The last gear before a toy's dart drum; it drives the drum through a slipping clutch. Heights h run forward from the gearbox's seam, in mm.

- Driven by a pinion of 10 teeth, module 0.5, 20 degrees, profile shift +0.3, on an axis 12 away, from h = -6.85 to -4.05.
- The pinion's own wheel, 14.7 across, turns from h = -4.05 to -1.55.
- Turns on a 2.98 pin and in a 5.8 hole of the case. The case wall lies from h = -9.1 to -7.7.
- Clutch dog in front: its face is at h = 0.42, with six ridges pointing back, 0.9 high with 45 degree flanks, between radii 3.05 and 4.05.
- A spring presses the dog on with 29 N. A washer on the same pin takes the reaction behind the case and must not rub on it.
- Drum speed 30 rpm; the clutch slips at about 0.2 N m.
- Greased once, for life. 60,000 a year.

Centre distance and pinion fix the teeth: 2 x 12 / 0.5 - 10 = 38, with a shift of -0.3 to match. At slip the tooth force is 0.2 / 0.0095 = 21 N; over a 2.5 mm face that gives 21 / (2.5 x 0.5 x 0.4) = 42 MPa. Moulded acetal bears that for an occasional slip and runs well on steel and ABS.

The barrel in front of the teeth must pass the pinion's wheel, which comes within 12 - 7.35 = 4.65 mm of the axis. So it is about 8.7 mm across and clears it by 0.3 mm. Its end carries six ridges like the dog's.

Behind the teeth a 5.6 mm hub runs in the case and ends at h = -9.4, 0.3 mm outside it. The washer bears on the hub, so the 29 N never reaches the case. A shoulder stops 0.15 mm short of the inner wall.

The bore is 3.15 mm at the hub's end and widens forward for draft.

CAD program (CadQuery, mm):

```python
"""Main gear. Its hub runs in the case's rear wall and reaches through it, so that the clutch spring's force stays among the pieces that turn."""

import math
import cadquery as cq

RIB_DRAFT = 0.6
PLAY = 0.15  # between mouldings that lie against each other


def polar(radius, angle):
    return radius * math.cos(math.radians(angle)), radius * math.sin(math.radians(angle))


def lean(angle):
    return math.tan(math.radians(angle))


PIN_D = 3
PIN_PLAY = 0.15
MODULE, PRESSURE_ANGLE, SHIFT, BACKLASH = 0.5, 20, 0.3, 0.1
GEAR_W, GEAR_STEP = 2.5, 2.8  # face width; from one wheel's level to the next
MOTOR_FLATS = 15.1
CASE_WALL = 1.4
CASE_H = MOTOR_FLATS / 2 + 0.15 + CASE_WALL


def gear_outline(plane, teeth, shift):
    """Involute teeth, the first on +X; each flank is an arc through three of the involute's points."""
    pitch = MODULE * teeth / 2
    base = pitch * math.cos(math.radians(PRESSURE_ANGLE))
    tip = pitch + MODULE * (1 + shift)
    root = pitch - MODULE * (1.25 - shift)
    thick = MODULE * (math.pi / 2 + 2 * shift * lean(PRESSURE_ANGLE)) - BACKLASH / 2

    def involute(r):
        a = math.acos(min(base / r, 1))
        return math.degrees(math.tan(a) - a)

    def half(r):
        return math.degrees(thick / 2 / pitch) + involute(pitch) - involute(r)

    start = max(base, root)
    middle = (start + tip) / 2
    step = 360 / teeth
    outline = plane.moveTo(*polar(start, -half(start)))
    for k in range(teeth):
        at = step * k
        outline = (
            outline
            .threePointArc(polar(middle, at - half(middle)), polar(tip, at - half(tip)))
            .lineTo(*polar(tip, at + half(tip)))
            .threePointArc(polar(middle, at + half(middle)), polar(start, at + half(start)))
        )
        if root < start:
            outline = (
                outline
                .lineTo(*polar(root, at + half(start)))
                .lineTo(*polar(root, at + step - half(start)))
            )
        if k < teeth - 1:
            outline = outline.lineTo(*polar(start, at + step - half(start)))
    return outline.close()


MAIN_Z = 38
MAIN_LEVEL = -GEAR_W / 2 - 2 * GEAR_STEP
CLUTCH_D = 8.6
CLUTCH_TEETH = 6
CLUTCH_ROOT = -0.5
CLUTCH_TOOTH = 0.9
MAIN_HUB_D = 5.6
MAIN_HUB_END = -CASE_H - 0.3


def clutch_teeth(root):
    """Six ridges with 45 degree flanks, which ride over each other at about 0.2 N m."""
    half = CLUTCH_TOOTH + 0.25
    ridge = (
        cq.Workplane("YZ", origin=(3.05, 0, 0))
        .polyline([(-half, root), (half, root), (0.25, root + CLUTCH_TOOTH), (-0.25, root + CLUTCH_TOOTH)])
        .close()
        .extrude(CLUTCH_D / 2 - 0.25 - 3.05)
    )
    return [ridge.rotate((0, 0, 0), (0, 0, 1), 360 * k / CLUTCH_TEETH) for k in range(CLUTCH_TEETH)]


gear = gear_outline(cq.Workplane("XY", origin=(0, 0, MAIN_LEVEL)), MAIN_Z, -SHIFT).extrude(GEAR_W)

boss_r = (CLUTCH_D + 0.1) / 2
boss_h = MAIN_LEVEL + 1
shoulder = CASE_WALL - CASE_H + PLAY
hub = (
    cq.Workplane("XZ")
    .polyline([
        (0, MAIN_HUB_END),
        (MAIN_HUB_D / 2, MAIN_HUB_END),
        (MAIN_HUB_D / 2, shoulder),
        (CLUTCH_D / 2, shoulder),
        (CLUTCH_D / 2, boss_h),
        (boss_r, boss_h),
        (boss_r - (CLUTCH_ROOT - boss_h) * lean(RIB_DRAFT), CLUTCH_ROOT),
        (0, CLUTCH_ROOT),
    ])
    .close()
    .revolve(360, (0, 0, 0), (0, 1, 0))
)
gear = gear.union(hub)
for ridge in clutch_teeth(CLUTCH_ROOT):
    gear = gear.union(ridge)

bore_r = (PIN_D + PIN_PLAY) / 2
bore = (
    cq.Workplane("XZ")
    .polyline([
        (0, MAIN_HUB_END),
        (bore_r, MAIN_HUB_END),
        (bore_r + (5 - MAIN_HUB_END) * lean(RIB_DRAFT), 5),
        (0, 5),
    ])
    .close()
    .revolve(360, (0, 0, 0), (0, 1, 0))
)

result = gear.cut(bore)
```
